This ring closes the mouth of a hydraulic jack's bore. It guides the moving sleeve and stops it at the end of its stroke. Take the ring's underside as datum, upward positive.

The body offers an M64×1.5 thread from 4.3 mm up to 11.5 mm, a relief below it, and a 45 degree cone seat that starts at 61.5 mm diameter at the datum. The sleeve's rod is 49.88 mm and swells by up to 0.06 mm under pressure. Its flange comes up against the datum face; it is flat out to 59.28 mm, with a 2.5 mm radius at the rod. The sleeve's top, when down, is at 14 mm, and the ring must stay below it.

A 50×54×2.5 lip wiper has to sit round the rod, with its lip standing 0.8 mm higher. The stop force is 198 kN. The ring must come out for new seals. Rain and grit reach its top. We need 3,000 a year.

At 198 kN the stop face settles most of this ring. A 2.5 mm chamfer at the bore's lower edge clears the sleeve's root radius, so the flange lands on a flat from 55 to 59.28 mm: 384 mm² at 515 MPa. Tempered 42CrMo4 carries that.

The ring is 12.5 mm high, which keeps it 1.5 mm below the sleeve's top. About four and a half turns of thread bear, and the lower edge is a cone that centres the ring in its seat. The 50 mm bore leaves 0.12 mm of play, twice the sleeve's swelling, and guides over 6 mm. Above the guide come the wiper's groove and a wider gap in which its lip can stand.

I turn it from tube, with bore and thread in one chucking so that they run true. Two 2 mm pin holes, 4 mm deep, fit between wiper groove and thread and take a spanner. The finish is blackened.

The model, in FreeCAD:

```python
"""Stop ring."""

import math

import FreeCAD as App
import Part
from FreeCAD import Vector

BORE_D, FLOOR_Z = 60, 11
STROKE = 13
RELIEF_R = 1.5
LEAD_W = 0.75
CUP_H = 5
BACKUP_H = 1.5
GLAND_H = CUP_H + 0.5 + BACKUP_H
WIPER_S = 2
WIPER_W, WIPER_GAP = 2.65, 0.75  # the wiper's groove, and the gap round the rod in which its lip stands
PAD_H = 0.5
CHAMFER = 1
SLEEVE_D = 50
SLEEVE_Z = FLOOR_Z + PAD_H
SLEEVE_FOOT_H = 7
SLEEVE_LAND_H = 6
SLEEVE_ROOT_R = 2.5
SLEEVE_FLANGE_H = SLEEVE_FOOT_H + GLAND_H + SLEEVE_LAND_H
RING_D, RING_TOP = 64, 57  # its thread, M64x1.5
RING_DISH_W, RING_DISH_H = 2, 0.5
PIN_D = 2
PIN_R = 29
PIN_H, RING_COVER = 4, 1.3
RING_Z = SLEEVE_Z + SLEEVE_FLANGE_H + STROKE
RING_H = RING_TOP - RING_Z
RING_WIPER_H = RING_H - RING_COVER - WIPER_W
RING_CHAMFER = SLEEVE_ROOT_R


def section(points, x=0):
    """Half section for a turned piece, from (diameter, height) corners."""
    corners = [Vector(x + d / 2, 0, z) for d, z in points]
    return Part.Face(Part.makePolygon(corners + corners[:1]))


def point_h(d):
    """Height of a 118 degree drill point."""
    return d / 2 / math.tan(math.radians(59))


def drilled(d, start, end, x):
    """Section of a blind hole with its drill point."""
    return section([(0, start), (d, start), (d, end), (0, end - point_h(d))], x)


def wiper_groove(d, z):
    """From the gap above the groove down to the guide."""
    return [(d + 2 * WIPER_GAP, z + WIPER_W), (d + 2 * WIPER_S, z + WIPER_W), (d + 2 * WIPER_S, z), (d, z)]


# The ring's lower edge is a cone, which centres it in the body's seat.
seat = BORE_D + 2 * LEAD_W
cone_h = (RING_D - seat) / 2

ring = section([(SLEEVE_D + 2 * RING_CHAMFER, 0), (seat, 0), (RING_D, cone_h),
                (RING_D, RING_H - CHAMFER), (RING_D - 2 * CHAMFER, RING_H),
                (SLEEVE_D + 2 * RING_DISH_W, RING_H), (SLEEVE_D + 2 * WIPER_GAP, RING_H - RING_DISH_H),
                *wiper_groove(SLEEVE_D, RING_WIPER_H), (SLEEVE_D, RING_CHAMFER)])
ring = ring.revolve(Vector(0, 0, 0), Vector(0, 0, 1), 360)
cone_edges = [e for e in ring.Edges
              if isinstance(e.Curve, Part.Circle) and abs(e.Curve.Center.z - cone_h) < 1e-6]
ring = ring.makeFillet(RELIEF_R, cone_edges)

for x in (PIN_R, -PIN_R):
    ring = ring.cut(drilled(PIN_D, RING_H, RING_H - PIN_H, x).revolve(Vector(x, 0, 0), Vector(0, 0, 1), 360))

result = ring
Part.show(result)
```
